A small gear motor opens and closes a robot's gripper through one pinion between two steel racks, which move in opposite directions. Design the pinion.

Take the motor's mounting face and its shaft's axis as datum. The shaft is 4 mm in diameter with a flat 0.5 mm deep, and ends 16 mm from the face. The racks are module 0.5 with a 20° pressure angle. Their pitch lines lie 4.5 mm on either side of the axis, and their teeth are thinned by 0.05 mm and span 5 to 11.5 mm from the face. Beyond the racks, a space 13 mm across round the axis stays free between the jaws. The two racks together take up to 57 N. A full stroke is 29.5 mm, repeated all day, and lost motion should be small. We need 400 a year.

Pitch lines 4.5 mm from the axis and module 0.5 fix 18 teeth. A full stroke is then just over one turn. The teeth are thinned by 0.05 mm, like the racks', so they run freely with only 0.1 mm of lost motion.

The toothed part is 7 mm wide and covers the racks' 6.5 mm. If one jaw is stopped before the other, its rack takes all of the 57 N, and tooth bending is 57 / (6.5 × 0.5 × 0.31) = 57 MPa. Brass C360 carries that easily, runs well against steel and cuts cleanly at this size.

Beyond the teeth is a hub, 7.5 mm across and 4.5 long, which ends level with the shaft. It is slightly smaller than the 7.75 mm root circle, so the hob runs out over it without cutting it. An M2 set screw in the hub bears on the shaft's flat, with about four threads in the wall. The bore is reamed to 4.02 mm, and the blank is turned from bar before hobbing.

The model, in FreeCAD:

```python
"""Pinion. z = 0 is its end toward the motor, 4.5 mm from the motor's mounting face, and z points away from the motor."""

import math
import FreeCAD as App
import Part
from FreeCAD import Vector

SLIDING = 0.02
MODULE = 0.5
PINION_TEETH = 18
BACKLASH = 0.05
HAND_MOTOR = (22, 54, 4, 17)
DOWN = Vector(0, 0, -1)
RIGHT = Vector(1, 0, 0)


def polar(r, angle):
    return Vector(r * math.cos(math.radians(angle)), r * math.sin(math.radians(angle)), 0)


def drill(shape, points, way, d, depth):
    """Holes into a face that looks along way."""
    return shape.cut([Part.makeCylinder(d / 2, depth, p, -way) for p in points])


PINION_R = MODULE * PINION_TEETH / 2
PINION_W, PINION_HUB, PINION_BORE = 7, (7.5, 4.5), HAND_MOTOR[2] + SLIDING
PINION_SCREW_Z = PINION_W + PINION_HUB[1] / 2

base, root, tip = PINION_R * math.cos(math.radians(20)), PINION_R - 1.25 * MODULE, PINION_R + MODULE


def flank(r):
    """Half a gap's angle at radius r."""
    involute = lambda a: math.tan(a) - a
    return math.degrees((math.pi * MODULE / 4 + BACKLASH / 2) / PINION_R + involute(math.acos(base / max(r, base))) - involute(math.radians(20)))


a, b = [[polar(r, side * flank(r)) for r in (root, base, PINION_R, tip + 0.1)] for side in (-1, 1)]
outline = [
    Part.LineSegment(a[0], a[1]),
    Part.Arc(a[1], a[2], a[3]),
    Part.LineSegment(a[3], b[3]),
    Part.Arc(b[3], b[2], b[1]),
    Part.LineSegment(b[1], b[0]),
    Part.LineSegment(b[0], a[0]),
]
gap = Part.Face(Part.Wire([curve.toShape() for curve in outline])).extrude(Vector(0, 0, PINION_W))

pinion = Part.makeCylinder(tip, PINION_W)
pinion = pinion.cut([gap.rotated(Vector(0, 0, 0), Vector(0, 0, 1), i * 360 / PINION_TEETH) for i in range(PINION_TEETH)])
pinion = pinion.fuse(Part.makeCylinder(PINION_HUB[0] / 2, PINION_W + PINION_HUB[1])).removeSplitter()
pinion = drill(pinion, [Vector(0, 0, 0)], DOWN, PINION_BORE, PINION_W + PINION_HUB[1])
pinion = drill(pinion, [Vector(PINION_HUB[0] / 2, 0, PINION_SCREW_Z)], RIGHT, 2, PINION_HUB[0] / 2)

result = pinion.removeSplitter()
Part.show(result)
```
